Finger and thumb grip this insulating head to push, twist and lift a small contact plug carrying up to 30 V. The plug's vertical brass stem has a 4.8 mm shoulder, taken as datum, with a knurled spigot above it, 4.08 mm across and 10 mm long, for pressing in; the live dial face is 14 mm below the shoulder. The head sees a 100 N push and a 50 N sideways knock, another head can stand 36 mm away between axes, 38 mm of height is free above the shoulder, and the 400 needed a year do not justify a mould.

Twisting a tapered plug free needs a grip with leverage, so the head is an upright disc, 17 mm across and 8 mm thick. Its flat sides take finger and thumb, and a 2 mm radius eases the rims. Even when two heads stand side by side, 19 mm stays open between them.

It is turned from phenolic laminate rod, then spot-faced and drilled from below, with no mould. The material insulates the fingers that grip it, but the stem below stays bare.

The 5 mm spot face gives the stem's shoulder a flat seat on the round rim, 7.5 mm below the disc's centre. The push goes through that seat, at about 20 MPa.

The 4 mm hole is 11 mm deep, 1 mm more than the spigot, so the shoulder seats first. It leaves 2 mm of wall on each side, thinning to 1.7 mm at the mouth where the rims are rounded, and 5 mm above. Whether those side walls stand the 50 N knock is to be tested.

CAD program (CadQuery, mm):

```python
"""Plug head. An upright disc about y, drilled from below.

The origin is the disc's centre, 7.5 mm above the stem's shoulder.
"""

import cadquery as cq

HEAD_D = 17
HEAD_T = 8
HEAD_EDGE = 2
SEAT_D, SEAT_DROP, HEAD_BORE, HEAD_DRILLED = 5, 7.5, 4, 11

head = (
    cq.Workplane("XZ")
    .circle(HEAD_D / 2)
    .extrude(HEAD_T / 2, both=True)
    .edges("%CIRCLE")
    .fillet(HEAD_EDGE)
)

seat_plane = cq.Workplane("XY", origin=(0, 0, -SEAT_DROP))
seat = seat_plane.circle(SEAT_D / 2).extrude(-HEAD_D / 2)
bore = seat_plane.circle(HEAD_BORE / 2).extrude(HEAD_DRILLED)

result = head.cut(seat).cut(bore)
```
